- Carries one motor of a quadcopter; needed at four corners, in mirrored positions.
- Datum: craft's centre, x sideways, y rearward, for the rear left corner.
- Motor at (88.5, 69.5): four M3 screws on a 16 mm circle, at 45° to the line from the centre. A screw head, 4.7 mm across, stands 0.3 mm below the motor's face.
- The root is clamped between two flat plates, which end about 37.5 mm from the centre. Their gap follows this part.
- M3 screws cross the root at (25.5, 20), (15.25, 15.25) and (13, 27). For a repair only the first comes out; the others are just slackened.
- A spare 20 mm stack pattern has an M3 clearance hole at (10, 10). No screw stands there in this craft; a jig's pin does during assembly.
- A central key has a spine reaching x = 2 and a prong, 3.2 mm wide, along y = 5 to x = 12.6.
- A capacitor, 8 mm across, hangs at (4.4, 20.5).
- Thrust: 20 N upward.
- 1,600 a year.

The repair rule shapes the root. The screws at (15.25, 15.25) and (13, 27) and the key's prong lie in slots 3.4 mm wide, all open toward the centre line. With its own screw out, the arm slides away sideways. The root steps back to x = 9.4, which leaves 1 mm beside the capacitor.

I rout it from 6 mm carbon fibre sheet, with half its fibres along the arm. Both faces are alike, so a turned-over arm is its own mirror image and one shape does all four corners.

Just outside the plates the section is about 10.3 mm wide: 20 × 70.5 / (10.3 × 6²/6) = 23 MPa, which the laminate bears easily. Phenolic laminate would bear it too, but it is springy: the motor end would rise about 2 mm at full thrust. That is 10 N/mm, and with some 45 g of motor and propeller on its end the arm would swing at √(10,000 / 0.045) / 2π = 75 Hz, slow enough for the flight controller to answer the swing and feed it. So phenolic is too soft here, and the sheet is carbon fibre. At about 50 GPa, with 75 mm of arm free of the plates, the rise is 20 × 75³ / (3 × 50,000 × 10.3 × 6³/12) = 0.3 mm, and the swing is at about 190 Hz, two and a half times as fast.

A 6.5 mm bore clears the motor's protruding screw head, and a window lightens the pad's outer end.

CAD program (CadQuery, mm):

```python
"""Arm. One arm serves all four corners: two of them lie face down. For a repair, with its own screw out, it slides sideways off the key and the two slackened screws beside it."""

import math
import cadquery as cq

MOTOR_X, MOTOR_Y = 88.5, 69.5
ARM_REACH = math.hypot(MOTOR_X, MOTOR_Y)
ARM_ANGLE = math.degrees(math.atan2(MOTOR_Y, MOTOR_X))
ARM_T = 6  # carbon fibre sheet, half its fibres along the arm, at ARM_ANGLE
M3_CLEAR = 3.2
STACK = (15.25, 15.25)  # 30.5 mm flight stack pattern
SPARE_STACK = (10, 10)  # 20 mm flight stack pattern
ARM_BOLT = (25.5, 20)
POST = (13, 27)
EDGE_R = 1.6
ARM_ROOT = [(30, 30), (24, 28), (18.5, 28), (15.3, 30.8), (9.4, 30.8), (9.4, STACK[1]), (2.1, STACK[1]), (2.1, 0.1), (22, 0.1), (22, 5.5), (32.5, 18.5)]  # its inner end
ARM_SHANK = [(50, 4.9), (72, 6), (80, 4.2)]
ARM_PAD = [(-17, -4.2), (-11, -10.6), (-8, -11.5), (-3, -9.3), (3, -10.6), (8, -10.2), (21.8, 6.2), (15.5, 10), (8, 8.8), (3, 11), (-3, 9.6), (-8, 12), (-11, 10.8), (-17, 4.2)]
PAD_WINDOW = [(18.5, 6.2), (9.5, 5.5), (10.3, -3.3)]
PAD_WINDOW_R, PAD_BORE = 1.05, 6.5
MOTOR_BOLT_R = 8  # 4 x M3 on a 16 mm circle
KEY_SPINE = (4, 22)
KEY_PRONG = (11, 5)
ROOT_SLOT, ROOT_FLARE = 3.4, 1


def on_arm(along, across):
    """A place on the rear left arm, in the frame's x and y."""
    c, s = MOTOR_X / ARM_REACH, MOTOR_Y / ARM_REACH
    return along * c - across * s, along * s + across * c


def shape(points, radius):
    """A face through the points, with its corners rounded."""
    return cq.Sketch().polygon(points + points[:1]).vertices().fillet(radius).reset()


pad = [(ARM_REACH + a, b) for a, b in ARM_PAD]
shank = [on_arm(a, -b) for a, b in ARM_SHANK] + [on_arm(*p) for p in pad] + [on_arm(a, b) for a, b in reversed(ARM_SHANK)]
arm = cq.Workplane("XY").placeSketch(shape(ARM_ROOT + shank, EDGE_R)).extrude(ARM_T / 2, both=True)

for x, y in (KEY_PRONG, STACK, POST):
    arm = arm.cut(cq.Workplane("XY").center(0, y).slot2D(2 * x + ROOT_SLOT, ROOT_SLOT).extrude(ARM_T, both=True))
arm = arm.cut(
    cq.Workplane("XY")
    .center(KEY_SPINE[0] / 2, KEY_PRONG[1])
    .polygon(4, ROOT_SLOT + 2 * ROOT_FLARE)
    .extrude(ARM_T, both=True)
)
arm = arm.cut(
    cq.Workplane("XY")
    .pushPoints([SPARE_STACK, ARM_BOLT])
    .circle(M3_CLEAR / 2)
    .extrude(ARM_T, both=True)
)

motor = cq.Workplane("XY", origin=(MOTOR_X, MOTOR_Y, 0)).transformed(rotate=(0, 0, ARM_ANGLE))
arm = (
    arm.cut(motor.circle(PAD_BORE / 2).extrude(ARM_T, both=True))
    .cut(motor.placeSketch(shape(PAD_WINDOW, PAD_WINDOW_R)).extrude(ARM_T, both=True))
    .cut(motor.polarArray(MOTOR_BOLT_R, 45, 360, 4).circle(M3_CLEAR / 2).extrude(ARM_T, both=True))
)

result = arm
```
